The pilot's camera rides on the nose of a hire drone and needs a hood that takes the knocks.

- Camera: a 19 mm cube-like body, 20 mm long, held by an M2 screw in each side, 10 mm behind its front. Its threads are 4 mm deep; the screws are 6 mm long. A lens 14 mm across stands 13 mm out in front. The lead, 1.2 mm thick, leaves the camera's underside 1.5 mm behind its front.
- The camera's front should stand 3 mm out of the hood, and its axis 13 mm above the stand.
- Stand: level foam, 38 mm wide, which begins 7 mm behind the camera's front. A video unit begins 53 mm behind the camera's front.
- The drone's foam nose reaches 22 mm ahead of the camera's front, 78 mm below its axis.
- The hood is glued down.
- Full sun, wet grass, and the odd nose-first landing.
- The hirer changes camera types every year or two, so a new version must not cost a tool.
- 3,000 a year.

Since the camera will change, the hood is printed: a new type costs only a new file. PETG stands a sunny nose better than PLA, which softens sooner, and it bends before it breaks.

It is a box 26 mm square and 32 mm long, with a pocket of 19.4 mm. The walls are 3.3 mm thick, so a 6 mm screw still finds about 2.5 mm of thread in the camera. The screw holes lie 7 mm behind the hood's front edge, which leaves the camera's front 3 mm outside. The lead comes out there, 0.9 mm clear of the hood's edge. The pocket is 29 mm deep, 12 mm more than the camera fills.

The hood guards the camera's body but not the lens, which stands 16 mm out of it. In a nose-first landing on level ground the foam nose touches first, as it lies lower and reaches 9 mm further forward than the lens. A post or a stone can still strike the lens, and the two screws then bear the blow alone, since nothing backs the camera.

It prints standing on its 3 mm back wall with the pocket upward, so the pocket needs no support. The flat underside takes the glue, but for its front 4 mm, which overhang the stand. The top has 5 mm corners and a round-ended notch at the front, and the back has a 7 mm hole.

CAD program (build123d, mm):

```python
"""Camera holder. A printed hood round the camera's axis. y runs backward, with the camera's front at y = 15; z runs up from the axis, with the stand at z = -13."""

import math
from build123d import *

TAB_PLAY = 0.4
CAMERA = 19
HOLDER_W, HOLDER_FRONT, HOLDER_BACK, CAMERA_SCREW_Y = 26, 18, 50, 25


def outline(corners, grow=0, z=0):
    """A closed wire of lines and arcs through corners (x, y, radius), moved outward by grow."""
    points = [Vector(x, y, z) for x, y, _ in corners]
    way = math.copysign(1, sum(a.cross(b).Z for a, b in zip(points, points[1:] + points[:1])))
    bends = []
    for k, (here, (_, _, radius)) in enumerate(zip(points, corners)):
        a, b = (here - points[k - 1]).normalized(), (points[(k + 1) % len(points)] - here).normalized()
        here += Vector(a.Y + b.Y, -a.X - b.X) * (way * grow / (1 + a.dot(b)))
        if radius:
            radius += grow * way * math.copysign(1, a.cross(b).Z)
            half = math.acos(a.dot(b)) / 2
            bends.append((here - a * radius * math.tan(half), here + (b - a).normalized() * radius * (1 / math.cos(half) - 1), here + b * radius * math.tan(half)))
        else:
            bends.append((here,))
    edges = []
    for bend, after in zip(bends, bends[1:] + bends[:1]):
        edges += [Edge.make_three_point_arc(*bend)] if len(bend) > 1 else []
        edges.append(Edge.make_line(bend[-1], after[0]))
    return Wire(edges)


def rod(d, start, way, length):
    """A round bar from start along way."""
    way = Vector(way).normalized()
    return Solid.make_cylinder(d / 2, length, Plane(start, x_dir=(0, 0, 1) if way.Z == 0 else None, z_dir=way))


with BuildPart() as holder:
    with BuildSketch(Plane.XZ.offset(-HOLDER_BACK)):
        add(Face(outline([(-HOLDER_W / 2, -HOLDER_W / 2, 1), (HOLDER_W / 2, -HOLDER_W / 2, 1), (HOLDER_W / 2, HOLDER_W / 2, 5), (-HOLDER_W / 2, HOLDER_W / 2, 5)])))
    extrude(amount=HOLDER_BACK - HOLDER_FRONT)
    with BuildSketch(Plane.XZ.offset(3 - HOLDER_BACK)):
        RectangleRounded(CAMERA + TAB_PLAY, CAMERA + TAB_PLAY, 1.5)
    extrude(amount=HOLDER_BACK, mode=Mode.SUBTRACT)
    with BuildSketch(Plane.XY.offset(CAMERA / 2 - 1)):
        with Locations((0, HOLDER_FRONT)):
            SlotOverall(26, CAMERA - 2, rotation=90)
    extrude(amount=HOLDER_W, mode=Mode.SUBTRACT)
    add([rod(2.4, (-HOLDER_W, CAMERA_SCREW_Y, 0), (1, 0, 0), 2 * HOLDER_W), rod(7, (0, HOLDER_BACK, -4), (0, -1, 0), 4)], mode=Mode.SUBTRACT)

result = holder.part
```
